Four copper bars pass from the transformer room of an outdoor station into its low-voltage room. This part closes the wall round them against hands and tools.

- The wall is 2 mm steel with a window 600 mm wide and 120 mm high. Its centre is the datum.
- The bars are 60 mm wide and 10 mm thick. They lie flat, centred 75 and 225 mm to either side at mid-height, and pass square through the wall.
- Three bars carry 909 A each at 400 V, 50 Hz; the fourth is the neutral.
- The bars are pushed in endwise from the transformer side after the window has been closed.
- Air in the transformer room reaches about 48 °C and can be damp.
- 300 are needed a year.

Each bar needs its own close opening. In a steel plate, such an opening would ring a single phase with iron, and 909 A of alternating current would heat it. A bar that touched it would also short to earth. So I use GPO-3, a glass-polyester laminate that neither conducts nor magnetises. The steel wall itself surrounds all four bars together, and their currents cancel.

The barrier is a flat 6 mm sheet, 650 × 170 mm, cut to outline. At 300 a year a mould wouldn't pay.

It laps the window by 25 mm all round. Six 5.5 mm holes for sheet-metal screws lie 12.5 mm outside the window's edge, with a pair at mid-length to hold the long sides down.

The four slots measure 65 × 12 mm. That leaves 2.5 mm at each side of a bar and 2 mm in all across its thickness. They can be closed slots, because the bars arrive end first.

The part in CadQuery (millimetres):

```python
"""Bar barrier."""

import cadquery as cq


def span(size, middle=0):
    return middle - size / 2, middle + size / 2


def row(count, pitch, middle=0):
    return [middle + (k - (count - 1) / 2) * pitch for k in range(count)]


def grid(us, vs):
    return [(u, v) for u in us for v in vs]


SCREW_CLEAR = 5.5
PLATE_LAP = 25
BAR_W = 60
BAR_T = 10
LV_BUSHING_Y = row(4, 150)
BAR_WINDOW = (600, 120)
BARRIER_T = 6


def lap_screws(opening):
    """The screws of a plate that laps an opening."""
    bays = 1 + opening[0] // 600
    return grid(row(bays + 1, (opening[0] + PLATE_LAP) / bays), span(opening[1] + PLATE_LAP))


def lap_plate(opening, t):
    return (
        cq.Workplane("XY")
        .box(opening[0] + 2 * PLATE_LAP, opening[1] + 2 * PLATE_LAP, t, centered=(True, True, False))
        .edges("|Z")
        .fillet(5)
        .faces(">Z")
        .workplane(origin=(0, 0, 0))
        .pushPoints(lap_screws(opening))
        .hole(SCREW_CLEAR)
    )


barrier = (
    lap_plate(BAR_WINDOW, BARRIER_T)
    .faces(">Z")
    .workplane(origin=(0, 0, 0))
    .pushPoints(grid(LV_BUSHING_Y, [0.5]))
    .rect(BAR_W + 5, BAR_T + 2)
    .cutThruAll()
)

result = barrier
```
